In front of the gear head of a small control motor lies a chamber packed with grease, and this part seals the joint between the gear head and the cast cover that it is screwed to. The gear head's face is 60 mm square, with M4 screws at its corners, 24.75 mm from both centre lines; a 24 mm boss, 10 mm below the middle, passes through the joint into the cover and centres the motor. Dust must stay out and grease in, without pressure; 800 are needed a year.

With no pressure to hold, a flat sheet is enough: oil-proof fibre card, 0.5 mm thick, which takes up the unevenness of a milled face and squeezes to about 0.42 mm.

The outline follows the 60 mm gear head, with corners of 4 mm radius. The boss does the centring, so its hole is 24.6 mm and stays clear of it. The screw holes are 4.4 mm, which leaves 3 mm of card to the edge, enough to cut cleanly on a steel-rule die.

The boss's hole is off centre, so the gasket fits only the right way up. It is symmetrical from left to right, so either face can lie against the cover.

The model, in CadQuery:

```python
"""Pilot gasket, drawn flat; the origin is the middle of the gear head's face, and +X points up."""

import cadquery as cq

GASKET_SHEET = 0.5
WORM_MODULE = 1
WORM_D = 14
WHEEL_TEETH = 34
WORM_Y, WORM_Z = (WORM_D + WHEEL_TEETH * WORM_MODULE) / 2, 31.5
GEAR_HEAD = 60
GEAR_HEAD_Z = WORM_Z + 10
GEAR_SCREW = 24.75
GEAR_BOSS_D = 24

GEAR_SCREWS = [(WORM_Y + j * GEAR_SCREW, GEAR_HEAD_Z + k * GEAR_SCREW) for j in (-1, 1) for k in (-1, 1)]
PILOT_GASKET_HOLES = [(WORM_Z - GEAR_HEAD_Z, 0, GEAR_BOSS_D + 0.6), *[(z - GEAR_HEAD_Z, y - WORM_Y, 4.4) for y, z in GEAR_SCREWS]]

# shuts the grease chamber
gasket = cq.Workplane("XY").rect(GEAR_HEAD, GEAR_HEAD).extrude(GASKET_SHEET).edges("|Z").fillet(4)
for x, y, diameter in PILOT_GASKET_HOLES:
    gasket = gasket.faces(">Z").workplane(origin=(0, 0, 0)).pushPoints([(x, y)]).hole(diameter)

result = gasket
```
